A lawn robot drives nose first onto its dock. This part receives the dock's prongs and holds the two spring contacts that meet them.

- Datum: the seat behind the nose trim, y 0, rearward positive; heights above the ground; x from the middle.
- Trim opening: z 85 to 116, half width 55 at the top, 68 at z 97, 61 at z 87. 2.9 screws at ±40/z 77, from behind.
- Prongs: at x ±32, z 97 to 103, reaching to y 13.
- Contacts: strips 14 × 0.5 at x ±32. Each foot is screwed on (2.9 × 9.5) at z 94, y 32, from behind. Its leg runs forward at z 113 and dips to z 101 at y 7. It must be free to move up.
- A 4 mm lead comes down behind at x 0, z 86, y 30, and needs strain relief. Below that its two cores turn up again to the feet.
- 29.4 V, 1.5 A; nothing metal should bridge the poles easily.
- Rain, grass. 30,000 a year.

Since the contacts' springs push on it for years in the sun, the part is glass-filled PP, which creeps little and insulates when wet. The grade must be UV-stabilised, since plain PP turns brittle in the sun. The part is one moulding with 2.5 mm walls. At its front the divider's hollow reaches from z 88.6 to 112.4. Carried back at that height, it would leave about 5 mm above and below, where the pocket's wall and the divider's merge, and they would cool slowly and sink. So behind y 2.5 it opens to z 86.4 to 114.6, which leaves 2.2 to 3.2 mm. The lead's two ribs run on along its floor, since ribs that began at its mouth would hang over it and trap the mould's core.

Its form is a tapered pocket, 24 mm deep overall, that continues the trim's opening. The inner back face lies at y 21.5, so the prongs end 8.5 mm short of it.

A hollow divider, about 22 mm wide, stands between the poles. It reaches 8.5 mm forward of the seat, into the trim's opening, so that a stray key or wire does not easily touch both contacts.

Each contact passes through a window 14.6 mm wide. The window's upper edge lies 0.35 mm above the strip, and supports it when a prong pushes it up. The feet sit on bosses that stand 8 mm behind the back wall. Two ribs with a gap of 3.7 mm pinch the 4 mm lead. That places it but is no strain relief: they squeeze it by 0.3 mm over 3.4 mm of its length, and are open behind, so with them alone a pull would reach the contacts. A third boss like those of the feet, at x -14, z 104, therefore takes a P-clip for a 4 mm lead, held by a 2.9 × 9.5 screw and a washer. The clip is nylon, so that it cannot bridge the poles. Its loop lies toward the nose, close to the lead's y 30, and draws the lead about 4 mm aside. Two lugs take the fixing screws.

CAD program (build123d, mm):

```python
"""Charge socket.

Drawn with x from the middle, y as the height above the ground and z toward the nose; the seat, y 0 in the brief, lies at z 412.
The constants give the brief's x and z, but their y is the brief's less 412.
"""

import math
from build123d import *

TRIM = 2.5  # wall
DRAFT = 1.5
RIB, RIB_DRAFT = 1.6, 0.6
SIDES = (-1, 1)
SMALL = (2.9, 2.3, 3.4, 6.5)
SLOT = [(0, 116), (55, 115), (68, 97), (61, 87), (0, 85)]  # x, z
DIVIDER = 21
SOCKET_SEAT, SOCKET_BACK, SOCKET_SCREWS = -412, -388, [(40, 77)]
CONTACT, CONTACT_AT, CONTACT_EYE = (0.5, 14, 24.5, 1.5), (32, -380, 113.2), 19.2  # thickness, width, foot, radius of its bends; it starts under the slot's ceiling
CONTACT_LEG, CONTACT_RAMP = (11.5, 18, 11), 42  # lengths and slope: level, down to the middle of the slot, and up again to lead the dock's prong in
CHARGE_LEAD, LEAD_GRIP = 4, (-382, 86.2)  # diameter; y, z of the fork that places it
LEAD_CLIP = (-14, 104)  # x, z of the boss for the P-clip that takes the lead's pull


def both(places):
    """Each place on the right and on the left."""
    return [(side * p[0], *p[1:]) for p in places for side in SIDES]


def mirrored(half):
    """A closed outline from its half at x >= 0."""
    return [*half, *[(-x, *rest) for x, *rest in half[::-1] if x]]


def lean(height, angle=DRAFT):
    return abs(height) * math.tan(math.radians(angle))


def polar(r, angle):
    return r * math.cos(math.radians(angle)), r * math.sin(math.radians(angle))


def outline(points, radius=0, grow=0):
    """A face through the points, with rounded corners."""
    face = Face(Wire.make_polygon(points))
    face = face if face.normal_at().Z > 0 else -face
    if grow:
        face = Face(face.outer_wire().offset_2d(grow, kind=Kind.INTERSECTION))
    return face.fillet_2d(radius, face.vertices()) if radius else face


def panel(x0, x1, y0, y1, radius=0):
    return outline([(x0, y0), (x1, y0), (x1, y1), (x0, y1)], radius)


def bar(a, b, width):
    """A strip from a to b."""
    a, b = Vector(a), Vector(b)
    n = (b - a).normalized().cross(Vector(0, 0, width / 2))
    return outline([a + n, b + n, b - n, a - n])


def block(x0, x1, y0, y1, z0, z1):
    return Solid.make_box(x1 - x0, y1 - y0, z1 - z0, Plane((x0, y0, z0)))


def drafted(face, root, tip, angle=DRAFT):
    """The face, lying at height root, drawn out to height tip; it narrows on the way."""
    face, way = face if face.normal_at().Z > 0 else -face, (0, 0, abs(tip - root))
    prism = Solid.extrude_taper(face, way, angle) if angle else Solid.extrude(face, way)
    return Pos(0, 0, root) * (prism if (prism.center().Z > 0) == (tip > root) else prism.mirror(Plane.XY))


def studs(places, root, tip, d, angle=RIB_DRAFT):
    """Round bosses or core pins from height root to height tip, d across at the tip."""
    planes = [Plane((p[0], p[1], root), z_dir=(0, 0, tip - root)) for p in places]
    if not angle:
        return [Solid.make_cylinder(d / 2, abs(tip - root), plane) for plane in planes]
    return [Solid.make_cone(d / 2 + lean(tip - root, angle), d / 2, abs(tip - root), plane) for plane in planes]


def holes(places, mouth, floor, d):
    return studs(places, mouth, floor, d, 0)


def ribs(lines, root, tip, width=RIB):
    """Ribs along the lines, width thick at the tip."""
    return [drafted(bar(a, b, width + 2 * lean(tip - root, RIB_DRAFT)), root, tip, RIB_DRAFT) for a, b in lines]


def slot_outline(grow=0):
    return outline(mirrored(SLOT), 4 + grow, grow)


def contact_line():
    """The middle of the contact's strip as (x, z), from its heel to its tip."""
    t, _, foot, _ = CONTACT
    points = [Vector(foot, t / 2), Vector(t / 2, t / 2)]
    for length, slope in zip(CONTACT_LEG, (0, CONTACT_RAMP, -CONTACT_RAMP)):
        points.append(points[-1] + Vector(polar(length, slope - 90)))
    return [(p.X, p.Y) for p in points]


mouth, back, (x, y, z) = -SOCKET_SEAT, -SOCKET_BACK, CONTACT_AT
eyes, (grip_y, grip_z) = both([(x, z - CONTACT_EYE)]), LEAD_GRIP
with BuildPart() as socket:
    add(drafted(slot_outline(TRIM - 1), mouth, back, 1))
    add([drafted(panel(a - 4.5, a + 4.5, b - 4.5, b + 8.5, 2), mouth, mouth - TRIM) for a, b in both(SOCKET_SCREWS)])
    add(drafted(slot_outline(-1), mouth, back + TRIM, 1), mode=Mode.SUBTRACT)
    add([drafted(panel(-DIVIDER / 2 - 0.5, DIVIDER / 2 + 0.5, 86.2, 114.8), back + 1, 420.5, 1), drafted(panel(-DIVIDER / 2 - 0.5, DIVIDER / 2 + 0.5, 85.2, 115.8), back + 1, mouth, 1), *studs([*eyes, LEAD_CLIP], back + 1, -y, SMALL[3])])
    add(drafted(panel(-DIVIDER / 2 + 1.8, DIVIDER / 2 - 1.8, 88.6, 112.4, 1), back, 420.5 - TRIM, 1), mode=Mode.SUBTRACT)
    add(drafted(panel(-DIVIDER / 2 + 1.7, DIVIDER / 2 - 1.7, 86.4, 114.6, 1), back, mouth - TRIM, 1), mode=Mode.SUBTRACT)  # behind the seat it is taller, where the pocket's wall closes it
    add(ribs([((at, grip_z - 2), (at, grip_z + 2)) for at, in both([(CHARGE_LEAD / 2 + 0.85,)])], mouth - TRIM + 1, -grip_y - 3, 2))  # from the front end of the taller hollow, along its floor
    add([block(side * x - CONTACT[1] / 2 - 0.3, side * x + CONTACT[1] / 2 + 0.3, z - contact_line()[3][0] - 1, z + 0.35, back, back + TRIM) for side in SIDES], mode=Mode.SUBTRACT)
    add([*holes(both(SOCKET_SCREWS), mouth, mouth - TRIM, SMALL[2]), *holes([*eyes, LEAD_CLIP], -y, back + 1.2, SMALL[1])], mode=Mode.SUBTRACT)

result = socket.part
```
